Buyers must be able to read an air cylinder's type and pressure limit after it is bolted in, whichever of two neighbouring sides they see.

- The place for this marking is one long corner of the anodised aluminium body. The corner is a quarter round of 7 mm radius with a 2.5 mm flat on each side; beyond the flats the surface slopes away.
- The corner is 60.5 mm long, and the ends must stay clear for mounting.
- The print needs at least 22 x 12 mm.
- Oil mist, wiping and -10 to 60 °C must not lift it.
- Annual quantity: 10,000.

Marking that reads from two sides has to bend round the corner, so a thin self-adhesive film suits it. PET resists oil and wiping, and at 0.1 mm it follows a 7 mm radius.

The strip is 26 mm long. Round the corner it measures about 11 mm of arc plus 1.5 mm on each flat, some 14 mm in all, which holds the 12 mm print. Both edges end on the flats, 1 mm before the surface slopes away. A strip rolled on by hand can stray by 0.5 mm or more. With 2.2 mm on each flat only 0.3 mm would be left for that, and one edge could then stand over the bend, where it could lift.

Its corners are rounded to 1 mm, as a sharp one peels first. The outline is cut flat on a steel-rule die and rolled on by hand. Whether the adhesive lasts in oil mist is to be tested.

CAD program (build123d, mm):

```python
"""Label. Wrapped round a lobe, whose axis is Z."""

from build123d import *

SIDE = 64
BOLT_PITCH = 50
LOBE_R = (SIDE - BOLT_PITCH) / 2
LABEL_L = 26
LABEL_T = 0.1
LABEL_R = 1
LABEL_LEG = 1.5  # on the flat to each side of the lobe's round; leaves 1 mm of flat for straying

corner = (Align.MIN, Align.MIN)
with BuildPart() as label:
    with BuildSketch():
        with Locations((-BOLT_PITCH / 2, -BOLT_PITCH / 2)):
            RectangleRounded(SIDE + 2 * LABEL_T, SIDE + 2 * LABEL_T, LOBE_R + LABEL_T)
            RectangleRounded(SIDE, SIDE, LOBE_R, mode=Mode.SUBTRACT)
        with Locations((-LABEL_LEG, -LABEL_LEG)):
            Rectangle(SIDE, SIDE, align=corner, mode=Mode.INTERSECT)
    extrude(amount=LABEL_L)
    fillet(label.edges().filter_by(lambda e: e.length < 2 * LABEL_T), LABEL_R)

result = label.part
```
